- Covers a belt drive on the right side of a welding robot's forearm.
- Datum: the wrist axis on the joint face; x forward, z up.
- The forearm's rim has a 53 mm radius round the datum and runs back to x = -445. The land is 6 mm wide, with 13 mm lugs at the screws.
- M5 threads (x, z): (22, -41), (22, 41), (-99, 57), (-233, 71), (-369, 77.5), (-438, 33), (-430, -38), (-361, -45.5), (-230, -14), (-97, -21).
- A rubber gasket lies between, 0.8 mm thick when squeezed.
- The pulleys stand 8.2 mm proud of the joint face.
- The arm moves between clamps and hot work: expect knocks, spatter and splashes. Dust must stay out.
- It comes off for belt service.
- 600 a year.

A cover nearly 500 mm long has to press evenly on a narrow gasket and take knocks. Sand-cast A356 gives a stiff dish in one piece, and hot spatter doesn't melt through it as it would through plastic.

It stands 16 mm high with a 4 mm top. The inside is then 12 mm deep and clears the pulleys by 3.8 mm. The side walls, about 4.5 mm thick, act as a rib right round the edge and carry the clamping force between screws, which lie up to 136 mm apart.

Each M5 screw passes through a solid column. Its head seats 7 mm above the joint and ends at 12 mm, 4 mm below the outer face. The outer edge is rounded to 6 mm, so the arm slides off a clamp. A fuller rounding of 10.5 mm would cut too far into the counterbores: on the edge's side their rims would come down to 10.7 mm above the joint, and up to 1.3 mm of a head would be bare to knocks. The 6 mm rounding leaves the lowest rim at 13.7 mm, above the heads. Only the joint face is milled.

The part in FreeCAD (millimetres):

```python
"""Right cover."""

import math

import FreeCAD as App
import Part
from FreeCAD import Vector

DRAFT = 1.5  # of sand castings, degrees
STOCK = 2.5  # on cast faces that are machined
GASKET = 0.8
CLEARANCE = 5.5
COUNTERBORE = 9.5

NOSE_R = 53
COVER_HIGH = 16
COVER_WALL = 4
COVER_EDGE = 6  # keeps the counterbores' rims above the screws' heads
FOREARM_SIDE = [(-422, -45, 14), (-372, 37, 90), (-185, -420, -402), (0, 0, NOSE_R), (-400, -2216, 2300), (-428, 73, 12), (-431, 30, 14)]
COVER_HOLES = [(22, -41), (22, 41), (-99, 57), (-233, 71), (-369, 77.5), (-438, 33), (-430, -38), (-361, -45.5), (-230, -14), (-97, -21)]


def tangents(circles, inset=0):
    """For each circle of an outline: its centre, its radius, and the angles at which the outline meets and leaves it."""
    circles = [(x, y, r - inset) for x, y, r in circles]
    normals = []
    for (x0, y0, r0), (x1, y1, r1) in zip(circles, circles[1:] + circles[:1]):
        normals.append(math.atan2(y1 - y0, x1 - x0) - math.acos((r0 - r1) / math.hypot(x1 - x0, y1 - y0)))
    return [(x, y, r, a, a + (b - a) % math.tau - math.tau * (r < 0)) for (x, y, r), a, b in zip(circles, normals[-1:] + normals, normals)]


def outline(circles, inset=0, z=0):
    """The wire of an outline of arcs and their common tangents."""
    arcs = [[Vector(x + r * math.cos(t), y + r * math.sin(t), z) for t in (a, (a + b) / 2, b)] for x, y, r, a, b in tangents(circles, inset)]
    edges = []
    for arc, following in zip(arcs, arcs[1:] + arcs[:1]):
        edges += [Part.Arc(*arc).toShape(), Part.LineSegment(arc[2], following[0]).toShape()]
    return Part.Wire(edges)


def drafted(circles, high, place, inset=0, edge=0, draft=DRAFT):
    """An outline raised along z with draft, its far edge rounded."""
    far = outline(circles, inset + high * math.tan(math.radians(draft)), high)
    solid = Part.makeLoft([outline(circles, inset), far], True, True)
    if edge:
        solid = solid.makeFillet(edge, [e for e in solid.Edges if e.CenterOfMass.z > high - 0.001])
    return solid.transformed(place.toMatrix())


def boss(diameter, high, base, draft=DRAFT):
    return Part.makeCone(diameter / 2, diameter / 2 - high * math.tan(math.radians(draft)), high, base, Vector(0, 1, 0))


def cover_casting():
    """A side cover of the forearm, on its joint face."""
    face = App.Placement(Vector(0, STOCK, 0), App.Rotation(Vector(1, 0, 0), 90))
    cover = drafted(FOREARM_SIDE, COVER_HIGH + STOCK, face, edge=COVER_EDGE)
    room = drafted(FOREARM_SIDE, COVER_HIGH + STOCK - COVER_WALL, face, inset=COVER_WALL + 0.5, edge=6)
    room = room.cut([boss(16, 20, Vector(x, -COVER_HIGH, z), draft=2) for x, z in COVER_HOLES])
    return cover.cut(room)


cover = cover_casting()
cover = cover.cut(Part.makeBox(570, 10, 200, Vector(-500, 0, -100)))

# Clearance holes, counterbored from above the heads' seats
seats = [Vector(x, -7, z) for x, z in COVER_HOLES]
cover = cover.cut([Part.makeCylinder(CLEARANCE / 2, 7 + GASKET, p, Vector(0, 1, 0)) for p in seats])
cover = cover.cut([Part.makeCylinder(COUNTERBORE / 2, 12, p, Vector(0, -1, 0)) for p in seats])

result = cover.removeSplitter()
Part.show(result)
```
